Between the wrist gear of a take-out robot and its tool plate we need a link that swings through 90 degrees. The gear's output face has a 14 mm centring boss, 5 mm high, and eight M6 threads, 11 deep, on a 32 circle.

The tool plate is 78 mm wide and 12 thick. Its end butts against the link in the plane of the gear's output face, and its working face is 92 mm from the gear's axis. That end has four M5 threads, 86 mm from the axis, at ±9.5 and ±28.5 mm across the width. The gear gives up to 74 N m. The 15 kg load sits about 90 mm beyond the butt joint, and the arm stops and starts at 6 m/s². Build 300 a year.

Gear face and tool plate end lie in one plane, so the link can be a flat bar with both joints on the same face. It is milled from 6061 in two set-ups, 14 mm thick.

It is as wide as the tool plate, 78 mm, which supports that plate's whole end. The other end is a half circle of the same width round the gear's axis, so it sweeps no more room than it needs.

A 14.03 mm bore centres it on the boss. Eight M6 x 16 screws grip 7.5 mm, and their heads are sunk below the outer face. At 74 N m each holds 74 / 0.016 / 8 = 580 N by friction.

The tool plate's four M5 screws lie in one row, in the middle of its 12 mm edge. With the tool face-down, the load bends that joint by 15 x 15.8 x 0.09 = 21 N m on a lever of only 6 mm. They need full preload, and this joint is the link's soft spot.

The model, in CadQuery:

```python
"""Swing arm. The gear's axis is the y axis, its output face lies at y = -24, and the tool plate's working face at x = -92."""

import cadquery as cq

CLEARANCE = {5: 5.5, 6: 6.6}
COUNTERBORE = {6: 11}
WAVE_FACE = 24
WAVE_OUTPUT_PCD = 32
WAVE_BOSS = 14
PILOT_PLAY = 0.03
SWING_T = 14
SWING_W = 78
TOOL_FACE = 92
TOOL_T = 12

r = SWING_W / 2
arm = (
    cq.Workplane("XZ", origin=(0, -WAVE_FACE, 0))
    .moveTo(0, -r)
    .threePointArc((r, 0), (0, r))
    .lineTo(-TOOL_FACE, r)
    .lineTo(-TOOL_FACE, -r)
    .close()
    .extrude(SWING_T)
    .edges("|Y and <X")
    .fillet(1)
)
arm = (
    arm.faces("<Y")
    .workplane(origin=(0, -WAVE_FACE - SWING_T, 0))
    .hole(WAVE_BOSS + PILOT_PLAY)
)
arm = (
    arm.faces("<Y")
    .workplane(origin=(0, -WAVE_FACE - SWING_T, 0))
    .polarArray(WAVE_OUTPUT_PCD / 2, 0, 360, 8)
    .cboreHole(CLEARANCE[6], COUNTERBORE[6], SWING_T - 7.5)
)
arm = (
    arm.faces("<Y")
    .workplane(origin=(0, -WAVE_FACE - SWING_T, 0))
    .pushPoints([(TOOL_T / 2 - TOOL_FACE, z) for z in (-28.5, -9.5, 9.5, 28.5)])
    .hole(CLEARANCE[5])
)

result = arm
```
